The thumb presses this button to draw and deliver with a pipette, several hundred times a day. Thumb and finger also turn it, up to 18 turns, to set the volume. Turning takes about 30 N mm.

It goes on the upper end of a stainless hexagonal rod, 2.5 mm across flats, and must neither slip round nor come off. The rod has two grooves, 0.5 mm wide and 2.2 mm across at the bottom; their lower edges are 2 and 4 mm below its end. At full press, a lever through which the rod slides is 12.7 mm below the rod's end. Above that end there is free space.

Abuse is 50 N down; design for 60 N, and for a twist of 0.3 N m. The button is wiped with 70% ethanol and steamed at 121 °C. Make 5,000 a year.

The button needs a broad top for the thumb, an edge for the fingers and a firm hold on a thin rod.

The head is 19 mm across with a low dome. At its rim, 30 N mm takes only 30 / 9.5 = 3 N, and twelve shallow notches keep fingers from slipping. A tapered stem reaches 11 mm down the rod, which leaves 1.7 mm over the lever at full press.

PP stands ethanol and steam, and it creeps into the rod's grooves, which locks the button on. The hexagonal socket is 2.41 mm across flats, so the press fit is 0.045 mm a side.

Above the socket the head is cored by a hole about 2 mm wide, as a thick crown would sink. This has a price: only 1.6 mm² of shoulder lies over the rod's end. If it carried 60 N alone, that would be 37 MPa, above PP's yield. The socket's grip must take part of the load, so I would test this first, then the twist.

The part in OpenSCAD (millimetres):

```openscad
// Plunger button, head up. z = 0 is the stem's lower end; the rod's end lies at z = BUTTON_SOCKET.

$fn = 96;

TIGHT = 0.06;
ROD_AF = 2.5;
BUTTON_SOCKET = 11;
BUTTON_NOTCHES = 12;
BUTTON = [[2.5, 0], [2.9, 0.5], [3.75, 13.3], [7.8, 13.5], [9.5, 15.2]];
BUTTON_SHOULDER = [8.6, 16.9];
BUTTON_H = 17.5;

ARC_STEPS = 24;
eps = 0.01;

// Points of the arc that leaves p along t and ends at q, without q itself.
function tangent_arc(p, q, t) =
    let (
        d = q - p,
        start = atan2(t[1], t[0]),
        turn = atan2(d[1], d[0]) - start
    )
    [for (i = [0 : ARC_STEPS - 1])
        let (a = turn * i / ARC_STEPS)
        p + norm(d) * sin(a) / sin(turn) * [cos(start + a), sin(start + a)]];

module button_profile() {
    crown = tangent_arc([0, BUTTON_H], BUTTON_SHOULDER, [1, 0]);
    polygon(concat(
        [[0, 0], BUTTON[0], BUTTON[1], BUTTON[2]],
        tangent_arc(BUTTON[3], BUTTON[4], [1, 0.1]),
        tangent_arc(BUTTON[4], BUTTON_SHOULDER, [-0.05, 1]),
        [BUTTON_SHOULDER],
        [for (i = [ARC_STEPS - 1 : -1 : 0]) crown[i]]
    ));
}

difference() {
    rotate_extrude() button_profile();

    for (i = [0 : BUTTON_NOTCHES - 1])
        rotate([0, 0, 15 + i * 360 / BUTTON_NOTCHES])
            translate([BUTTON[4][0] + 0.9, 0, BUTTON[4][1]])
                cylinder(r = 1.4, h = 3);

    translate([0, 0, -eps])
        cylinder(r = (ROD_AF - 1.5 * TIGHT) / 2 / cos(30), h = BUTTON_SOCKET + eps, $fn = 6);

    // cored, so that the crown doesn't sink
    translate([0, 0, BUTTON_SOCKET - eps])
        cylinder(r1 = 1.1, r2 = 1, h = BUTTON[4][1] - BUTTON_SOCKET + eps);
}
```
